A hatch in the top of an aircraft's wing gives access to the autopilot, and this is its outer panel. Taking the leading edge and the centreline as datum, the opening is 274 mm wide and runs from 170 to 446 mm behind the edge, in a 0.5 mm skin curved to a 590 mm chord section close to NACA 4415. Two stiffening ribs, a rear bar and a foam core are bonded under the panel, whose inside must continue the skin's inside. The ribs' toes reach 10 mm ahead of the opening and hook under a fixed sill, which holds the front edge down. Fixed M3 threads lie 438 mm behind the edge at ±60 mm. Suction in flight pulls with 150 N in all; it sees sun, rain and -10 to +40 °C. Yearly need: 40.

The panel has to follow the wing's curve and stand sunlight, so I form it from ASA sheet over a short piece of the wing section and trim it afterwards.

It measures 273 × 274 mm, which leaves 0.5 mm at each side and 1 mm at front and rear. The sheet is 1 mm thick. Against the wing's 0.5 mm that is eight times as stiff in bending for about 40 g more, which helps a panel that is handled at every service. Since the insides line up, the outside stands 0.5 mm proud of the wing. Left open, the gaps would let rain through to the autopilot, so outdoor vinyl tape 50 mm wide, centred on the gap, covers the whole seam and the two screw heads. At the rear it sticks to the panel for about 15 mm ahead of the heads, where 25 mm tape would have only 2 mm. It is renewed each time the hatch is closed, before the aircraft flies.

The 150 N of suction is about 2 kPa over the area, and the bonded ribs and core carry it. The panel itself needs only two 3.4 mm holes near its rear edge, square to the surface, for the M3 screws.

The model, in FreeCAD:

```python
"""Avionics lid."""

import FreeCAD as App
import Part
from FreeCAD import Vector

SKIN = 0.5
LID_T = 1
SEAM = 0.5  # gap between covers and panels; 50 mm vinyl tape over it keeps the rain out
FOIL_ARCS = 8
CHORD = 590
WING_UPPER = [(0, 0), (0, 0.055), (0.14, 0.113), (0.35, 0.113), (0.58, 0.113), (0.8, 0.062), (1, 0)]
BAY_X, BAY_FRONT, BAY_REAR = 137, -170, -446  # avionics hatch
BAY_SCREW_X, BAY_SCREW_Y = 60, -438


def block(x, y, z):
    """A box from three (from, to) ranges."""
    return Part.makeBox(*(abs(b - a) for a, b in (x, y, z)), Vector(min(x), min(y), min(z)))


def bezier(points, t):
    while len(points) > 1:
        points = [[u + (v - u) * t for u, v in zip(a, b)] for a, b in zip(points, points[1:])]
    return points[0]


def bezier_at(points, first):
    """The point of a curve whose first coordinate is the given one."""
    low, high = (0, 1) if points[0][0] < points[-1][0] else (1, 0)
    for _ in range(40):
        middle = (low + high) / 2
        low, high = (middle, high) if bezier(points, middle)[0] < first else (low, middle)
    return bezier(points, low)


def runs(points):
    """Control points in runs of four (a cubic)."""
    return [points[k:k + 4] for k in range(0, len(points) - 1, 3)]


def curve(points, arcs):
    """Edges through control points; each cubic is drawn as so many circular arcs."""
    return [
        Part.Arc(*(Vector(*bezier(run, (k + part) / arcs)) for part in (0, 0.5, 1))).toShape()
        for run in runs(points)
        for k in range(arcs)
    ]


def grown(points, by):
    """Half a section (y, height), from its nose aft, moved outward."""
    normals = [Vector(b[1] - a[1], a[0] - b[0], 0).normalize() for a, b in zip(points, points[1:])]
    moves = [normals[0]]
    moves += [(m + n) * (1 / (1 + m.dot(n))) for m, n in zip(normals, normals[1:])]
    moves.append(Vector(0, 1 / normals[-1].y, 0))
    return [(y + by * move.x, z + by * move.y) for (y, z), move in zip(points, moves)]


def half_foil(shape, nose, chord, grow=SKIN):
    """Half an aerofoil. grow 0 is the inside of its skin, SKIN the outside."""
    return grown([(nose - SKIN - s * (chord - SKIN), t * (chord - SKIN)) for s, t in shape], grow)


def foil_height(points, y):
    return next(bezier_at(run, y)[1] for run in runs(points) if y >= run[-1][0] - 1e-6)


def closed(one, other, arcs):
    """A wire from two lists of control points that both start at the nose."""
    nose, tail = [Part.makeLine(Vector(*one[k]), Vector(*other[k])) for k in (0, -1)]
    return Part.Wire(curve(one, arcs) + [tail] + curve(other, arcs)[::-1] + [nose])


def skin_section(shape, x, nose, chord, arcs=FOIL_ARCS, wall=SKIN):
    return closed(*[[(x, y, z) for y, z in half_foil(shape, nose, chord, grow)] for grow in (wall, 0)], arcs)


def hole(place, d, depth):
    """A hole down the z axis of a frame."""
    way = place.Rotation.multVec(Vector(0, 0, -1))
    return Part.makeCylinder(d / 2, depth + 2, place.Base - way * 2, way)


def on_wing_top(x, y):
    """A frame on the centre wing's upper skin, z outward."""
    outer = half_foil(WING_UPPER, 0, CHORD)
    out = Vector(0, foil_height(outer, y - 0.5) - foil_height(outer, y + 0.5), 1)
    return App.Placement(Vector(x, y, foil_height(outer, y)), App.Rotation(Vector(0, 0, 1), out))


BAY_SCREWS = [
    on_wing_top(side * BAY_SCREW_X, BAY_SCREW_Y) * App.Placement(Vector(0, 0, LID_T - SKIN), App.Rotation())
    for side in (1, -1)
]
BAY_LID_HOLES = [hole(place, 3.4, 3) for place in BAY_SCREWS]

section = Part.Face(skin_section(WING_UPPER, SEAM - BAY_X, 0, CHORD, wall=LID_T))
lid = section.extrude(Vector(2 * (BAY_X - SEAM), 0, 0))
lid = lid.common(block((-200, 200), (BAY_REAR + 2 * SEAM, BAY_FRONT - 2 * SEAM), (0, 100)))

result = lid.cut(BAY_LID_HOLES)
Part.show(result)
```
